- Carries three current transformers in a 10 kV metering cubicle, at the height of the busbars they connect to.
- Datum: cubicle's middle (x), front (y, inward) and floor (z).
- They stand on a steel bar, 40 square and 600 long, running along y at x 150, centred at y 440. Its underside must be at z 1395.
- Transformers and bar weigh 41 kg. The transformers reach from x 85 to 240; their wires are held down at x 300.
- Support is available on two sides only: the cubicle's right side at x 398 and a steel wall whose back is at y 90.
- Live bars hang at x −160 and further left. Earthed metal stays 125 away.
- The rear edge must stay in front of a flange at y 818.
- Dry indoor air.
- 200 a year.

The shelf hangs from two adjoining edges and has a free corner, so it needs depth more than thickness. I fold all four edges of a 3 mm sheet down by 30 mm. Two of these folds lie flat against the side and the wall and are welded there; the other two stiffen the free edges.

If the side alone carried everything, with the shelf's own 7 kg, the moment would be 41 × 9.81 × 0.248 + 7 × 9.81 × 0.169 = 111 N m. Below its bend the fold lies flat over 24 mm. Spot welds along the middle of that stand 12 mm over its lower edge, so they take a pull of 111 / 0.012 = 9.3 kN, spread along 713 mm. With a spot every 50 mm that is under 0.7 kN each, and a sound spot in 2 mm sheet holds several kN. The front wall takes part of it.

The top runs from x 60 to 398. The transformers stand 25 mm inside its free edge, the wires have their place on the right, and 220 mm of air remains to the live bars. It ends at y 815, 3 mm before the rear flange.

Galvanised sheet, laser cut and folded, needs no paint in a dry cubicle.

The part in CadQuery (millimetres):

```python
"""CT shelf. x and y are the cubicle's; z = 0 is the shelf's top face, 1395 over the floor."""

import cadquery as cq

SKIN = 2
BEND = 3
CABINET_W = 800
HV_DEPTH = 820
INNER_W = CABINET_W - 2 * SKIN
DECK_T = 3
MECHANISM_Y = 87
MECHANISM_T = 3
CT_X = 150


def channel(on, w, depth, length, t, r=BEND):
    """A sheet with its top on the plane's first axis and both edges folded down, centred along its length."""
    x, bend = w / 2, r + t
    return (
        on.moveTo(-x, -depth)
        .lineTo(-x, -bend)
        .tangentArcPoint((-x + bend, 0), relative=False)
        .lineTo(x - bend, 0)
        .tangentArcPoint((x, -bend), relative=False)
        .lineTo(x, -depth)
        .lineTo(x - t, -depth)
        .lineTo(x - t, -bend)
        .tangentArcPoint((x - bend, -t), relative=False)
        .lineTo(-x + bend, -t)
        .tangentArcPoint((-x + t, -bend), relative=False)
        .lineTo(-x + t, -depth)
        .close()
        .extrude(length / 2, both=True)
    )


def pan(w, h, t, side, end, center, r=BEND):
    """A rectangular tray, open downward; side and end are the fold depths across X and Y."""
    bend = r + t
    sides = channel(cq.Workplane("XZ", origin=center), w, side, h - 2 * bend, t, r)
    ends = channel(cq.Workplane("YZ", origin=center), h, end, w - 2 * bend, t, r)
    return sides.union(ends)


front, wide = MECHANISM_Y + MECHANISM_T, INNER_W / 2 - CT_X + 90

result = pan(wide, HV_DEPTH - 5 - front, DECK_T, 30, 30, ((INNER_W - wide) / 2, (HV_DEPTH - 5 + front) / 2, 0))
```
